- Holds a glass corner cube, by which a range finder locates an underwater robot.
- Cube: 25.4 mm diameter, 21 mm long, with a lamp at its centre. It must look straight away from the head below.
- Head: a flat round face of 22 mm with an M6 thread 12 mm deep in its middle. Two lamp leads of 1.2 mm leave it 7 mm off centre.
- The head pans ±90° and tilts from -15° to 45° about an axis 22 mm under its face, with 1 N m.
- Tether hoses hang close by and mustn't catch on it at any angle.
- Used to 20 m depth in borated water. Two a year.

Hoses slide off a sphere whichever way it points, so the holder is a ball of 70 mm, cut flat at both ends to a height of 62 mm. For two a year, with a stepped bore and an off-centre lead way, I print it from PA12 powder. Nylon is about as heavy as water, so the tilt drive hardly feels it when submerged. In air, ball and cube ask about 0.1 N m of the 1 N m.

The lower flat, 28 mm across, covers the head's 22 mm face. One M6 screw goes down the middle. Its head seats 14 mm up, so a 25 mm screw reaches 11 mm into the thread.

Above it, a 12 mm bore gives room for the screw's head and the leads' slack. The leads come up through a 3 mm square way, 7 mm off centre.

The cube is bonded into a 25.8 mm seat at 40 mm height. Its face ends 1 mm below the rim, which shields the glass. Printed nylon holds only about ±0.3 mm, so a 25.5 mm seat could come out at 25.2 mm, too tight for the 25.4 mm cube. At 25.8 mm it comes out between 25.5 and 26.1 mm and always takes the cube; the glue fills the gap.

CAD program (CadQuery, mm):

```python
"""Marker ball."""

import cadquery as cq

CLEAR = {3: 3.4, 4: 4.5, 5: 5.5, 6: 6.6, 8: 9, 10: 11}
CUBE_SEAT = 40
CUBE_WAY = 3
CUBE_WAY_X = 7
UP = (True, True, False)

ball = (
    cq.Workplane("XY", origin=(0, 0, 32))
    .sphere(35)
    .intersect(cq.Workplane("XY").box(80, 80, 62, centered=UP))
)
ball = ball.cut(cq.Workplane("XY").circle(CLEAR[6] / 2).extrude(70))
ball = ball.cut(cq.Workplane("XY", origin=(0, 0, 14)).circle(6).extrude(70 - 14))
# the cube's seat is 0.4 wider than the cube, since a print holds only 0.3
ball = ball.cut(cq.Workplane("XY", origin=(0, 0, CUBE_SEAT)).circle(12.9).extrude(70 - CUBE_SEAT))
# it opens into the room over the screw's head, which takes the leads' slack
ball = ball.cut(
    cq.Workplane("XY", origin=(CUBE_WAY_X, 0, 0)).box(CUBE_WAY, CUBE_WAY, CUBE_SEAT, centered=UP)
)

result = ball
```
